When a fuse link melts, a small lever must whip the link's tail out of the arc, and this spring drives it: at least 0.35 N m with the lever set, and still 0.1 N m after 90° of travel. It sits round a spacer of 10 mm diameter and 17 mm length on the lever's pivot, between lever walls 17.5 mm apart. Seen from the side with the pivot's axis as datum, one end anchors in a 2 mm hole, 9 mm deep, whose mouth lies 13 mm behind and 7 mm above and which climbs backward at 55°, 7.5 mm to one side of the middle; the other pushes up under the lever's floor behind the pivot, where the set lever's underside passes 8 mm from the axis and slopes 12° down to the front. It may stay wound for years outdoors; 30,000 a year.

A torsion spring fits round the pivot and acts directly on the lever, so I coil one from 1.7 mm stainless spring wire.

The walls limit the length. At 1.75 mm pitch, 8.6 turns take 16.8 mm, just inside 17.5 mm. The mean diameter is 13.6 mm, an index of 8, and the coil clears the spacer by nearly 1 mm all round when wound.

Wound 125° from free, the spring gives E·d⁴·θ/(64·D·n), about 0.45 N m. After 90° of travel 35° remain, and with them about 0.13 N m, so the lever is still driven at the end.

Bending stress when set is 32M/πd³, about 930 MPa, and some 1,030 MPa with the curvature at the inside of the coil. That calls for spring-hard wire; how much it relaxes over years of standing wound has to be tested.

The long leg, 21 mm, runs 8 mm deep into the anchor hole. The short one, 9.5 mm, rises 2° more steeply than the lever's floor and bears on it with its end.

The model, in CadQuery:

```python
"""Flipper spring."""

from math import cos, radians, sin
import cadquery as cq

DROOP = 12
COIL_WIRE = 1.7
COIL_R = 6.8
COIL_PITCH = 1.75
COIL_TURNS = 9
COIL_LEGS = (21, 9.5)
COIL_RISE = (55, DROOP + 2.1)


def step(point, length, angle):
    """The point that lies a length away in the side view, at an angle from +x toward +z."""
    return point[0] + length * cos(radians(angle)), point[1] + length * sin(radians(angle))


def spot(point, y=0):
    return cq.Vector(point[0], y, point[1])


COIL_ANGLE = 360 * COIL_TURNS - 180 + COIL_RISE[0] - COIL_RISE[1]
COIL_Y = COIL_PITCH * COIL_ANGLE / 720
COIL_ENDS = [step((0, 0), COIL_R, 270 - COIL_RISE[0]), step((0, 0), COIL_R, 90 - COIL_RISE[1])]
LEG_TIPS = [spot(step(end, leg, 180 - rise), y) for end, leg, rise, y in zip(COIL_ENDS, COIL_LEGS, COIL_RISE, (COIL_Y, -COIL_Y))]


def spring_path():
    x, z = COIL_ENDS[0]
    plane = cq.Plane(origin=(0, COIL_Y, 0), xDir=(x, 0, z), normal=(0, -1, 0))
    coil = cq.Wire.makeHelix(COIL_PITCH, 2 * COIL_Y, COIL_R).moved(plane.location).Edges()[0]
    return cq.Wire.assembleEdges([
        cq.Edge.makeLine(LEG_TIPS[0], coil.startPoint()),
        coil,
        cq.Edge.makeLine(coil.endPoint(), LEG_TIPS[1]),
    ])


path = spring_path()
result = (
    cq.Workplane(cq.Plane(origin=LEG_TIPS[0], normal=spot(COIL_ENDS[0], COIL_Y) - LEG_TIPS[0]))
    .circle(COIL_WIRE / 2)
    .sweep(path, transition="transformed")
)
```
